- Holds four lead batteries down in the box under a cart that runs on rough soil paths.
- The batteries stand two by two, 302 mm long and 196 mm wide in all, and weigh 14.4 kg together.
- Datum: the middle of their common top. The clamp lies lengthwise over the joint between the two rows.
- Terminals begin 19 mm to either side of that joint, near the ends.
- Leads cross the joint 31 mm above the battery tops.
- Two M6 screws come up from the box's floor, 158 mm to each side of the datum. Posts round them end 3.5 mm above the batteries; foam fills that gap.
- The box is 334 mm long inside.
- A jolt lifts the batteries with 280 N. Only the screws' heads, under the box, can be reached with a tool.
- 20 a year.

A bar over the joint touches all four batteries at once. Between its screws it spans 316 mm, and the jolt bends it with about 280 N x 316 mm / 8 = 11 N·m. A flat 20 x 3 mm bar has only 30 mm³ to resist that and would see 370 MPa, far past the yield of mild steel. A 20 x 20 x 3 angle has about 290 mm³, which would give 38 MPa. As nothing keeps it from bending sideways too, the tip of its upright leg sees about 50 MPa, still far under that yield.

So the clamp is a piece of stock angle, sawn to 332 mm, with its upright leg on top. That leg ends 23.5 mm above the batteries, under the leads. The holes lie 11 mm from the heel, so the flat leg reaches 11 mm to one side of the joint and 9 to the other, and the nearest terminal is 8 mm away.

The two holes are 8.7 mm wide for pressed-in M6 nuts, as no spanner can hold a loose nut there. Powder coating keeps off rust.

CAD program (FreeCAD, mm):

```python
"""Battery clamp. The origin is the middle of the heel's lower edge; the brief's datum lies 11 mm from it toward +y and 3.5 mm below."""

import FreeCAD as App
import Part
from FreeCAD import Vector

SIDES = (1, -1)  # left, right
CLINCH = {3: (4.2, 6.3, 1.5), 4: (5.4, 7.9, 2), 5: (6.4, 8.7, 2), 6: (8.7, 11, 4)}  # hole, body and height of a clinch nut
BOX_X = 167
CLAMP_X = 158
CLAMP_ANGLE = (20, 3)
CLAMP_HOLE_Y = 11


def holes(d, spots, z0=-1, z1=20):
    return [Part.makeCylinder(d / 2, z1 - z0, Vector(x, y, z0)) for x, y in spots]


CLAMP_L = 2 * BOX_X - 2


def angle_bar(length):
    """Along x about its middle, the heel on the axis."""
    size, wall = CLAMP_ANGLE
    points = [(0, 0), (size, 0), (size, wall), (wall, wall), (wall, size), (0, size), (0, 0)]
    profile = Part.makePolygon([Vector(-length / 2, y, z) for y, z in points])
    return Part.Face(profile).extrude(Vector(length, 0, 0))


clamp = angle_bar(CLAMP_L)
clamp = clamp.cut(holes(CLINCH[6][0], [(s * CLAMP_X, CLAMP_HOLE_Y) for s in SIDES]))

result = clamp
Part.show(result)
```
